Indoors, this carriage moves a robot's upper axis along its lower one; measure x from mid-length, y from the middle and z from the lower axis's underside. Four guide blocks, 34 mm wide with tops at z = 38, stand at x = ±31, y = ±35.5, with M4 threads on 26 x 26; a ball nut on y = 0, z = 38 seats at x = 43, with a 28 x 32 body, a 10 mm flange 34 across vertical flats, and M4 screws on a 38 circle, 30° from vertical; the base below reaches z = 13. Through cover slots at y = ±29.5 to ±45.5 it carries a plate at z = 85, with M8 screws on 100 x 75 and 6 mm dowels at (0, ±37.5); its ends, x = ±58, meet stops at (±37.5, 48) and need M4 for wipers at (±37.5, 63). It takes 540 N thrust and 20 N m overhang; 1,000 a year.

Seen from the end, the job is one section: a boss round the nut, a wing over each row of blocks, and a rib through each slot. I extrude it in 6061-T6, then mill the faces that align things.

The wings are 10 mm thick under the guide screws. The ribs are 14 mm wide, leaving 1 mm each side in the slots and 3 mm of metal beside an M8 thread. The four M8 holes are drilled 17.4 mm deep to the start of the point. At 18.4 mm their points would reach z = 64.59 and just break into the wipers' M4 holes, which reach up to z = 64.65. The shallower holes leave 0.9 mm between them, and still 3.4 mm for the tap below 14 mm of thread.

The plate must stand square to the travel, so one row of blocks bears against a milled shoulder 5 mm deep. The boss stays 1 mm clear of the other row, so the two rows can't fight each other.

The nut's bore is 28.6 mm, giving 0.3 mm all round. The screw sets the nut's place before it is tightened. A notch 37 mm wide takes the flange and its screws inside the carriage's length, so the nut can't strike anything before the stops do. The boss ends at z = 16, 3 mm above the base.

The part in FreeCAD (millimetres):

```python
"""X carriage."""

import math
import FreeCAD as App
import Part
from FreeCAD import Vector

UP = Vector(0, 0, 1)
AHEAD = Vector(1, 0, 0)
BACK = Vector(-1, 0, 0)
PITCH = {3: 0.5, 4: 0.7, 5: 0.8, 6: 1, 8: 1.25, 16: 1.5, 20: 1.5}
TAP_DRILL = {3: 2.5, 4: 3.3, 5: 4.2, 6: 5, 8: 6.8, 16: 14.5, 20: 18.5}
CLEAR = {3: 3.4, 4: 4.5, 5: 5.5, 6: 6.6, 8: 9}
LEAD_IN = 0.5
DOWEL_TIGHT = 0.02  # the hole that keeps a dowel is reamed so much under size


def both(*points):
    """Each point (y, z) and its mirror image across the module."""
    return [(side * y, z) for y, z in points for side in (1, -1)]


def circle_of(diameter, angles, z=0):
    return [(diameter / 2 * math.cos(math.radians(a)), z + diameter / 2 * math.sin(math.radians(a))) for a in angles]


NUT_FLOAT = 0.3  # all round a ball nut, which is screwed tight where its screw puts it
FOOT_DOWEL = 6
FOOT_DOWEL_L = 20
WIPER_THREAD = 7
WIPER_SCREW = 4

h = 82
carriage_l, rib_l, rib_y, rib_w, rib_top, wiper_h = 116, 116, 37.5, 14, 85, 28
# the drive train
axis_z = 38
rail_y, rail_seat = 35.5, 10
guide_w, guide_h, guide_xs, guide_holes_at = 34, 28, (-31, 31), both((13, 13), (13, -13))
guide_shoulder, guide_screw, guide_grip = 5, 4, 10
nut_d, nut_body, nut_t, nut_pcd, nut_turn = 28, 32, 10, 38, 90
nut_screw, nut_screw_l, nut_seat, nut_notch = 4, 20, 43, 37
boss_w, boss_under, boss_over, boss_way = 35, 22, 22, 20
face_screw, face_x, face_deep, face_dowel = 8, 50, 14, FOOT_DOWEL - DOWEL_TIGHT

guide_top = rail_seat + guide_h
wiper_z = rib_top - 0.5 - wiper_h + 6.5  # its screw
guide_holes = [(x + dx, y + dy) for y in (-rail_y, rail_y) for x in guide_xs for dy, dx in guide_holes_at]
nut_holes = circle_of(nut_pcd, [nut_turn + a for a in (30, 150, 210, 330)], axis_z)
face_holes = [(x, y) for x in (-face_x, face_x) for y in (-rib_y, rib_y)]
face_dowels = [(0, y) for y in (-rib_y, rib_y)]


def outline(corners, radius=0):
    """A face across x from its corners (y, z) or (y, z, radius)."""
    points = [Vector(0, c[0], c[1]) for c in corners]
    bends = []
    for k, corner in enumerate(points):
        r = corners[k][2] if len(corners[k]) > 2 else radius
        if not r:
            bends.append((corner, None, corner))
            continue
        u = (points[k - 1] - corner).normalize()
        v = (points[(k + 1) % len(points)] - corner).normalize()
        angle = u.getAngle(v) / 2
        reach = r / math.tan(angle)
        inward = (u + v).normalize()
        bends.append((corner + u * reach, corner + inward * (r / math.sin(angle) - r), corner + v * reach))
    edges = []
    for k, (start, middle, end) in enumerate(bends):
        edges.append(Part.LineSegment(bends[k - 1][2], start).toShape())
        if middle is not None:
            edges.append(Part.Arc(start, middle, end).toShape())
    return Part.Face(Part.Wire(edges))


def mirrored(half):
    return half + [(-c[0], *c[1:]) for c in half[::-1]]


def placed(solid, way, point):
    """A copy of a solid whose z points out of a face."""
    copy = solid.copy()
    copy.Placement = App.Placement(point, App.Rotation(UP, way))
    return copy


def on_end(solid, way, x, points):
    return [placed(solid, way, Vector(x, y, z)) for y, z in points]


def on_top(solid, z, points):
    return [placed(solid, UP, Vector(x, y, z)) for x, y in points]


def turned(*profile):
    """A solid of revolution about z from its corners (radius, z)."""
    points = [Vector(r, 0, z) for r, z in profile]
    return Part.Face(Part.makePolygon(points + points[:1])).revolve(Vector(0, 0, 0), UP, 360)


def pilot_depth(d, deep, runout=3.5):
    return deep + runout * PITCH[d]


def tapped(d, deep, runout=3.5):
    """A blind tapped hole, with its tap drill's hole and point; runout: pitches left for the tap below the thread."""
    r, end = TAP_DRILL[d] / 2, pilot_depth(d, deep, runout)
    return turned((0, 1), (d / 2, 1), (d / 2, -deep), (r, -deep), (r, -end), (0, -end - 0.6 * r))


def reamed(d, deep):
    """A blind reamed hole, with its drill's hole and point."""
    r = round(d - 0.2, 1) / 2
    return turned((0, 0), (d / 2, 0), (d / 2, -deep), (r, -deep), (r, -deep - 1), (0, -deep - 1 - 0.6 * r))


def seat(d, deep):
    """A bore with its lead-in."""
    return turned((0, 0), (d / 2 + LEAD_IN, 0), (d / 2, -LEAD_IN), (d / 2, -deep), (0, -deep))


half = carriage_l / 2
rib_in, rib_out, deck = rib_y - rib_w / 2, rib_y + rib_w / 2, axis_z + boss_over

# the nut lies between the rails, and a wing on each row of guide blocks; the shoulder on one row sets Y square to X
boss, keel, wing, wing_top = boss_w / 2, axis_z - boss_under, rail_y + guide_w / 2, guide_top + guide_grip
section = outline(mirrored([(boss, keel, 5), (boss, guide_top, 0), (wing, guide_top, 0), (wing, wing_top), (rib_out, wing_top),
                            (rib_out, rib_top, 0), (rib_in, rib_top, 0), (rib_in, wing_top, 1.5),
                            (boss, wing_top, 1), (boss, deck, 5)]), 0.4)
section.translate(Vector(-half, 0, 0))
slide = section.extrude(Vector(carriage_l, 0, 0))
shoulder = guide_top - guide_shoulder
slide = slide.fuse(Part.makeBox(carriage_l, wing - guide_w, wing_top - 1 - shoulder, Vector(-half, 0, shoulder))).removeSplitter()
slide = slide.cut(Part.makeCylinder(boss_way / 2, carriage_l, Vector(-half, 0, axis_z), AHEAD))

# the nut's flange lies in a notch
slide = slide.cut(Part.makeBox(half, nut_notch, h, Vector(nut_seat, -nut_notch / 2, 0)))

holes = [Part.makeCylinder(CLEAR[guide_screw] / 2, guide_grip, Vector(x, y, guide_top)) for x, y in guide_holes]
holes += on_end(seat(nut_d + 2 * NUT_FLOAT, nut_body + 1), AHEAD, nut_seat, [(0, axis_z)])
holes += on_end(tapped(nut_screw, nut_screw_l - nut_t + 1.5), AHEAD, nut_seat, nut_holes)
holes += on_top(tapped(face_screw, face_deep, runout=2.7), rib_top, face_holes)  # the drill's point stays clear of the wipers' holes
holes += on_top(reamed(face_dowel, FOOT_DOWEL_L / 2), rib_top, face_dowels)
for way in (BACK, AHEAD):
    holes += on_end(tapped(WIPER_SCREW, WIPER_THREAD), way, way.x * rib_l / 2, both((rib_y, wiper_z)))
for hole in holes:
    slide = slide.cut(hole)

result = slide.removeSplitter()
Part.show(result)
```
